Close the top of a robot's control cabinet, and carry the instruments that stand on it. One per robot, ten a year.

The cabinet is 612 × 400 mm. Positions are from its centre line, x, and its rear edge, y. Four corner bars have M5 threads in their ends at (±295.5, 10.5) and (±295.5, 389.5). The walls' top edges lie 0.3 mm lower than the bars.

On top stand:
- a lidar of about 1 kg on four pillars with M4 threads in their feet, at (±43, 22) and (±43, 108);
- a 0.9 kg monitor stand with M4 threads underneath at (163, 126) and (163, 306);
- an inertial sensor held from above by M3 screws at (−257, 103) and (−219, 103).

Their cables and those of three cameras on the cabinet's walls, up to 5 mm thick, enter near (−78, 31) and (0, 361), several at each place. The lidar should not wobble as the robot drives. The top is wiped often.

The lid is a flat 612 × 400 mm sheet of 5052-H32, laser-cut, since every part on it has a flat foot. Four M5 screws into the corner bars hold it, so it lifts off with its instruments in place.

At 3.04 mm it is not stiff by itself: a 200 mm strip would sag 1.3 mm under the lidar between the bars. At the rear pillars it does not get that far, because the rear wall's edge lies 0.3 mm below and catches it close by. How far the front pair moves is to be tested; a thicker sheet would add weight high up.

Pillars and monitor stand are screwed from below through 4.5 mm holes, as their threads are in their feet. The inertial sensor has only through holes, so the lid is tapped M3 for it, with six turns in the sheet. Two 26 mm holes take rubber grommets, each wide enough for several cables with their plugs off. Left open, their 20 mm bores would let a wet cloth drip past the cables onto the electronics. So a 21 mm stopper of soft rubber closes each bore. It has a hole for every cable, of that cable's thickness and slit from the edge, so that it goes round the cables once they are through. The 1 mm of squeeze holds it in the grommet and presses the slits shut. Edges are broken by 0.3 mm before the black powder coat.

The model, in build123d:

```python
"""Lid. Its underside is z = 0 and +y is forward; y = 0 lies 371 mm in front of the rear edge."""

import math
from collections import defaultdict, namedtuple
from functools import cache
from build123d import *

PANEL = 3.04
THICK = 12.7
FINE_THREAD = 12  # M12 x 1
PITCH = {2: 0.4, 2.5: 0.45, 3: 0.5, 4: 0.7, 5: 0.8, 6: 1, 8: 1.25, FINE_THREAD: 1}
TAP_DRILL = {2: 1.6, 2.5: 2.05, 3: 2.5, 4: 3.3, 5: 4.2, 6: 5, 8: 6.8, FINE_THREAD: 11}
CLEARANCE = {2: 2.4, 2.5: 2.9, 3: 3.4, 4: 4.5, 5: 5.5, 6: 6.6, 8: 9}
DECK_TOP = 470
CHASSIS_Z = 244
CHASSIS_TOP = CHASSIS_Z + THICK
CAB_X, CAB_REAR, CAB_L, CAB_H, BAR = 306, -371, 400, 312, 15
CAB_FRONT, CAB_TOP, CAB_MID = CAB_REAR + CAB_L, DECK_TOP + CAB_H, CAB_REAR + CAB_L / 2
BAR_X, BAR_Y = CAB_X - PANEL - BAR / 2, CAB_L / 2 - PANEL - BAR / 2
LIDAR_Y = -306
PILLAR = 43
MONITOR_AT = (163, -155)
STAND_SCREW = 90
IMU_AT = (-238, -268)
LID_PORTS = [(-78, -340), (0, -10)]
LID_PORT = 26  # for a grommet, whose 20 mm bore a slit rubber stopper closes round the cables
Unit = namedtuple("Unit", "size level places sockets")
UNITS = {
    "Servo drive": Unit((115, 80, 45), CHASSIS_TOP, [(x, y) for y in (-60, 60) for x in (-210, 210)], 7),
    "Contactor": Unit((66, 45, 60), CHASSIS_TOP, [(x, -125) for x in (-100, 0, 100)], 4),
    "Main fuse": Unit((60, 26, 30), CHASSIS_TOP, [(-100, -200)], 2),
    "Fuse block": Unit((75, 26, 30), CHASSIS_TOP, [(-100, -167)], 5),
    "Minus bar": Unit((60, 20, 20), CHASSIS_TOP, [(100, -182)], 4),
    "Converter": Unit((130, 80, 40), CHASSIS_TOP, [(60, -255)], 5),
    "Safety module": Unit((84, 52, 30), CHASSIS_TOP, [(-182, 132)], 12),
    "Arm controller": Unit((170, 280, 150), DECK_TOP, [(140, -190)], 4),
    "Computer": Unit((170, 220, 90), DECK_TOP, [(-145, -230)], 13),
    "Safety relay": Unit((62, 100, 100), DECK_TOP, [(-2, -280)], 17),
    "Standby battery": Unit((62, 76, 110), DECK_TOP, [(-2, -185)], 2),
    "Network switch": Unit((90, 60, 30), DECK_TOP, [(-190, -60)], 4),
    "UV driver": Unit((70, 50, 30), DECK_TOP, [(-78, -40)], 4),
    "Inertial sensor": Unit((26, 30, 14), CAB_TOP, [IMU_AT], 1)}
EAR = 12
EAR_SCREW = {CHASSIS_TOP: (4, 12), DECK_TOP: (4, 8), CAB_TOP: (3, 6)}
Z = Vector(0, 0, 1)


def four(x, y):
    return [(-x, -y), (x, -y), (-x, y), (x, y)]


def eased(points, round_off):
    """For each corner (x, y, size): where its chamfer or radius starts, its middle, and where it ends."""
    for before, corner, after in zip([points[-1], *points], points, [*points[1:], points[0]]):
        at, size = Vector(*corner[:2]), corner[2] if len(corner) > 2 else 0
        a, b = ((Vector(*p[:2]) - at).normalized() for p in (before, after))
        half = math.acos(max(-1, min(1, a.dot(b)))) / 2
        reach = size / math.tan(half) if round_off and size else size
        middle = at + (a + b).normalized() * (size / math.sin(half) - size) if round_off and size else None
        yield at + a * reach, middle, at + b * reach


def plan(points, round_off=True):
    """A flat outline; a third number is that corner's radius."""
    corners, edges = list(eased(points, round_off)), []
    for (start, middle, end), (onward, _, _) in zip(corners, corners[1:] + corners[:1]):
        if (end - start).length > 1e-6:
            edges.append(Edge.make_line(start, end) if middle is None else Edge.make_three_point_arc(start, middle, end))
        if (onward - end).length > 1e-6:
            edges.append(Edge.make_line(end, onward))
    face = Face(Wire(edges))
    return face if face.normal_at().Z > 0 else -face


def half_section(points, round_off=False):
    """The section of a round piece, (radius, z); a third number is that corner's chamfer."""
    return Plane.XZ * plan(points, round_off)


Bore = namedtuple("Bore", "at along d depth tap tap_depth sink ream blind")


def tapped(m, at, along, depth, blind=True):
    return Bore(Vector(at), along, TAP_DRILL[m], depth + 3 * PITCH[m] * blind, m, depth, 0, 0, blind)


def drill(holes):
    """Cuts these holes into the piece that is being built."""
    alike = defaultdict(list)
    for hole in holes:
        alike[hole[2:]].append(Plane(hole.at, z_dir=hole.along))
    for (d, depth, tap, tap_depth, sink, ream, blind), planes in alike.items():
        r, wide, end = d / 2, (tap or ream or d) / 2, depth + 0.2 * (not blind)
        mouth = [(0, -1), (sink / 2, -1), (sink / 2, 0), (r, sink / 2 - r)] if sink else [(0, -0.2), (wide, -0.2)]
        bottom = [(wide, tap_depth), (r, tap_depth)] * (wide > r) + [(r, end), (0, end + 0.6 * r)] if blind else [(wide, end), (0, end)]
        cutter = Solid.revolve(half_section(mouth + bottom), 360, Axis.Z)
        add([plane * cutter for plane in planes], mode=Mode.SUBTRACT)


BARS = [(x, CAB_MID + y) for x, y in four(BAR_X, BAR_Y)]


def ears_of(name):
    length, width, _ = UNITS[name].size
    reach = length / 2 + EAR / 2
    return four(reach, width / 2 - 20) if width > 150 else [(-reach, 0), (reach, 0)]


def unit_holes(level, top, depth):
    return [tapped(EAR_SCREW[level][0], (x + dx, y + dy, top), -Z, depth, False) for name, unit in UNITS.items() if unit.level == level for x, y in unit.places for dx, dy in ears_of(name)]


def box_plan(x0, x1, y0, y1, r=1):
    return plan([(x0, y0, r), (x1, y0, r), (x1, y1, r), (x0, y1, r)])


PILLARS = [(x, LIDAR_Y + y) for x, y in four(PILLAR, PILLAR)]
STAND_SCREWS = [(MONITOR_AT[0], MONITOR_AT[1] + y) for y in (-STAND_SCREW, STAND_SCREW)]
LID_HOLES = unit_holes(CAB_TOP, PANEL, PANEL)


@cache
def make_lid():
    with BuildPart() as lid:
        with BuildSketch():
            add(box_plan(-CAB_X, CAB_X, CAB_REAR, CAB_FRONT))
            for places, d in ((BARS, CLEARANCE[5]), (PILLARS + STAND_SCREWS, CLEARANCE[4]), (LID_PORTS, LID_PORT)):
                with Locations(places):
                    Circle(d / 2, mode=Mode.SUBTRACT)
        extrude(amount=PANEL)
        drill(LID_HOLES)
    return lid.part


result = make_lid()
```
